Closing the back of a small tilting camera housing on an outdoor quadcopter, this part also carries the tilt servo and its torque of up to 0.2 N m. From the middle of the tilt axis, x to the left, y rearward and z up, the housing's rear rim lies at y = 7, 34 mm wide from z = -23.3 to 18.5 with 1.5 mm walls, with 2.2 mm tapping screws at x = ±13, z = 14.5 and one coming up through its floor at x = 12.2, y = 0. The servo's body spans x -13.5 to 9, y ±6.1 and z -17.4 to 5.4; its lugs face left at x = -7.5 with holes at z = 7.9 and -19.9, and its 11.6 mm tower, with a 5.5 mm boss centred at z = -5.9, leaves through a slot in the right wall that is open to the rear, where it runs from z = -8.9 to 6.05. The lower lug stands in a pocket in the housing's floor, 0.6 mm deep, from x = -11.6 to 0.75 and from y = -6.5 to the open rear. A yoke stands 25.5 mm behind the axis and the housing swings past it; we make 500 a year.

If the lid carries the servo, both can be screwed together on the bench and slid in as one. So it is a plate with shelves standing on its inner side, printed in ASA on its back, with the shelves upright and no supports.

The plate is 1.6 mm thick with a 0.6 mm chamfer. Its lower corner then swings on a 24.6 mm radius and passes the yoke by 0.9 mm.

Shelves above and below the servo end at x = -7.5, where the lugs seat, and reach forward to y = -4, past the screws on the axis. The lugs' holes are 27.8 mm apart, so the stalled servo puts about 7 N on each. The 1.7 mm pilots are 6 mm deep for tapping screws.

Two screws hold the plate's top. A post at the lower left takes the third, from below. A short tongue fills the slot behind the servo's tower.

The model, in build123d:

```python
"""Camera lid."""

from build123d import *

PILOT = 1.7
FIT = 0.25
CASE_HALF = 17
CASE_BACK = 7
CASE_TOP = 18.5
CASE_BOTTOM = -23.3
CASE_WALL = 1.5
CASE_EDGE = 0.8
LID_T = 1.6
SERVO_TO = 9
SERVO_W = 12.2
SERVO_TOP = 5.4
SERVO_BOTTOM = -17.4
LUG_X = -7.5
LUG_SCREWS = (7.9, -19.9)
LUG_POCKET = (-11.6, 0.5, 0.6)
TOWER_D = 11.6
IDLER_D = 5.5
IDLER_Z = -5.9
LID_SCREWS = [(-13, 14.5), (13, 14.5)]
FLOOR_SCREW_X = 12.2


def block(xs, ys, zs):
    """A box between three pairs of bounds."""
    return Solid.make_box(*(abs(b - a) for a, b in (xs, ys, zs)), Plane((min(xs), min(ys), min(zs))))


def posts(places, diameter, start, end, taper=0):
    """Round posts along z, of that diameter at start; a taper narrows them toward end."""
    with BuildPart() as part:
        with BuildSketch(Plane.XY.offset(start)):
            with Locations(*places):
                Circle(diameter / 2)
        extrude(amount=end - start, taper=taper)
    return part.part


def along_x(diameter, start, end, y=0, z=0):
    return Solid.make_cylinder(diameter / 2, end - start, Plane((start, y, z), z_dir=(1, 0, 0)))


def along_y(diameter, start, end, x=0, z=0):
    return Solid.make_cylinder(diameter / 2, end - start, Plane((x, start, z), z_dir=(0, 1, 0)))


INSIDE_X = CASE_HALF - CASE_WALL
INSIDE_BOTTOM = CASE_BOTTOM + CASE_WALL
LID_Y = CASE_BACK + LID_T


def case_blank(start, end):
    with BuildPart() as part:
        add(block((-CASE_HALF, CASE_HALF), (start, end), (CASE_BOTTOM, CASE_TOP)))
        fillet(part.edges().filter_by(Axis.Y), CASE_EDGE)
    return part.part


reach, floor = -4, INSIDE_BOTTOM + FIT
with BuildPart() as part:
    add(case_blank(CASE_BACK, LID_Y))
    chamfer(part.faces().sort_by(Axis.Y)[-1].edges(), 0.6)
    add(block((LUG_X, LUG_POCKET[1]), (reach, CASE_BACK), (SERVO_TOP + FIT, LUG_SCREWS[0] + 3)))
    add(block((LUG_X, LUG_POCKET[1]), (reach, CASE_BACK), (floor - LUG_POCKET[2], floor)))
    add(block((LUG_X, INSIDE_X - FIT), (reach, CASE_BACK), (floor, SERVO_BOTTOM - FIT)))
    add(block((SERVO_TO + FIT, INSIDE_X - FIT), (reach, CASE_BACK), (INSIDE_BOTTOM, SERVO_BOTTOM + 4)))
    add(block((LUG_X, SERVO_TO + FIT), (SERVO_W / 2 + 0.1, CASE_BACK), (SERVO_BOTTOM - FIT, SERVO_TOP + FIT)))
    add(block((-CASE_HALF, -INSIDE_X), (3, CASE_BACK), (IDLER_Z - IDLER_D / 2, TOWER_D / 2)))
    add(along_x(TOWER_D + 2 * FIT, -CASE_HALF, -INSIDE_X), mode=Mode.SUBTRACT)
    add([along_x(PILOT, LUG_X, LUG_X + 6, z=z) for z in LUG_SCREWS], mode=Mode.SUBTRACT)
    add(posts([(FLOOR_SCREW_X, 0)], PILOT, INSIDE_BOTTOM, INSIDE_BOTTOM + 6.2), mode=Mode.SUBTRACT)
    add([along_y(2.5, CASE_BACK, LID_Y, x, z) for x, z in LID_SCREWS], mode=Mode.SUBTRACT)

result = part.part
```
